This piece passes a small servo's torque to the robot limb that it moves. The limb slides on sideways and must then have no play.

Heights are along the output axis, from the joint's middle:
- Shaft: 20-tooth spline, 4.9 mm over the tips and 4.4 mm at the roots, from 12.3 to 15.3, with an M2 screw in its end.
- Servo cover: a fixed collar, 9.9 mm across, ends at 12.15. It should take the thrust if the joint is pushed in. The cover's face is at 10.2, but on one side a hump on it starts 6.6 mm from the axis and rises to 12.7; what turns below that height must pass inside it.
- Limb: inner face at 14.8, with a groove 1.6 deep and 9 wide at the axis. The groove widens 0.6 degrees a side toward its mouth, 10 mm from the axis, and its closed end is round, 6 mm behind the axis.
- A cap's peg ends at 16.5, with a small moulding vestige 3.2 mm from the axis toward the mouth.

Torque reaches 1.5 N m, both ways. Dry rooms; 450,000 a year.

The groove's taper decides the key. It is a wedge with the same 0.6 degrees a side, 9 mm wide at the axis and 1.6 mm high, so it slides in freely and tightens on both flanks at the end. Its leading end is round, like the groove's; the other stops 8 mm from the axis, inside the mouth.

At 1.5 N m the spline carries 1.5 / 0.0023 = 650 N. Over 20 teeth, 2.7 mm long past the chamfer and 0.23 mm deep in mesh, that is about 52 MPa, which suits moulded PA6-GF30 better than an unfilled plastic. The spline has 0.02 mm clearance and a chamfered mouth.

The body is a 12 mm disc. Its inner floor stands 0.15 mm off the collar, so a push lands there. A skirt reaches down round the collar with 0.2 mm of radial room. A 2.2 mm hole lets the M2 screw through, and a shallow recess beside it clears the cap's vestige.

CAD program (CadQuery, mm):

```python
"""Hub."""

import math
import cadquery as cq

DRAFT = 0.6
SPLINE = (20, 4.4, 4.9)
SPLINE_Z = (12.3, 15.3)
YOKE_IN = 14.8
HUB_D, HUB_FOOT, HUB_SKIRT = 12, 10.7, 10.3
HUB_KEY_END, CAP_GATE_X = 8, 3.2
KEY_W = 9
KEY_H = 1.6
LEAD_IN = 0.3
CLEAR = 2.2


def level(z):
    return cq.Workplane("XY", origin=(0, 0, z))


def polar(r, degrees):
    return r * math.cos(math.radians(degrees)), r * math.sin(math.radians(degrees))


def lean(depth, draft=DRAFT):
    """What the draft takes from a wall of this depth."""
    return abs(depth) * math.tan(math.radians(draft))


def spline(grow=0.0):
    count, root, tip = SPLINE
    step = 360 / count
    return [polar(d / 2 + grow, (k + part) * step) for k in range(count) for d, part in ((tip, -0.12), (tip, 0.12), (root, 0.4), (root, 0.6))]


def key_half(x):
    """A hub's key is a wedge, with the draft of the groove that it slides into."""
    return KEY_W / 2 + x * lean(1)


def hub_key():
    """Round at the end that leads into a yoke's groove."""
    back, end = -HUB_D, HUB_KEY_END
    flanks = [(x, key_half(x)) for x in (back, end)]
    wedge = (
        level(YOKE_IN)
        .polyline([*flanks, *[(x, -y) for x, y in reversed(flanks)]])
        .close()
        .extrude(KEY_H)
        .edges("|Z and >X")
        .fillet(1)
    )
    limits = (
        level(YOKE_IN)
        .circle(HUB_D / 2)
        .extrude(KEY_H)
        .union(level(YOKE_IN).center(end, 0).rect(2 * end, 2 * HUB_D).extrude(KEY_H))
    )
    return wedge.intersect(limits)


def make_hub():
    top = YOKE_IN + KEY_H
    body = (
        cq.Workplane("XZ")
        .polyline([
            (0, SPLINE_Z[0]),
            (HUB_SKIRT / 2, SPLINE_Z[0]),
            (HUB_SKIRT / 2, HUB_FOOT),
            (HUB_D / 2 - lean(YOKE_IN - HUB_FOOT), HUB_FOOT),
            (HUB_D / 2, YOKE_IN),
            (0, YOKE_IN),
        ])
        .close()
        .revolve(360, (0, 0, 0), (0, 1, 0))
    )
    return (
        body.union(hub_key())
        .cut(level(top).center(CAP_GATE_X + 0.1, 0).circle(2.2 / 2).extrude(-0.6))  # room for the drive cap's gate
        .cut(level(SPLINE_Z[0]).polyline(spline(0.02)).close().extrude(SPLINE_Z[1] - SPLINE_Z[0]))
        .cut(level(SPLINE_Z[0]).circle(SPLINE[2] / 2 + LEAD_IN).extrude(LEAD_IN, taper=45))
        .cut(level(SPLINE_Z[1]).circle(CLEAR / 2).extrude(top - SPLINE_Z[1]))
    )


result = make_hub()
```
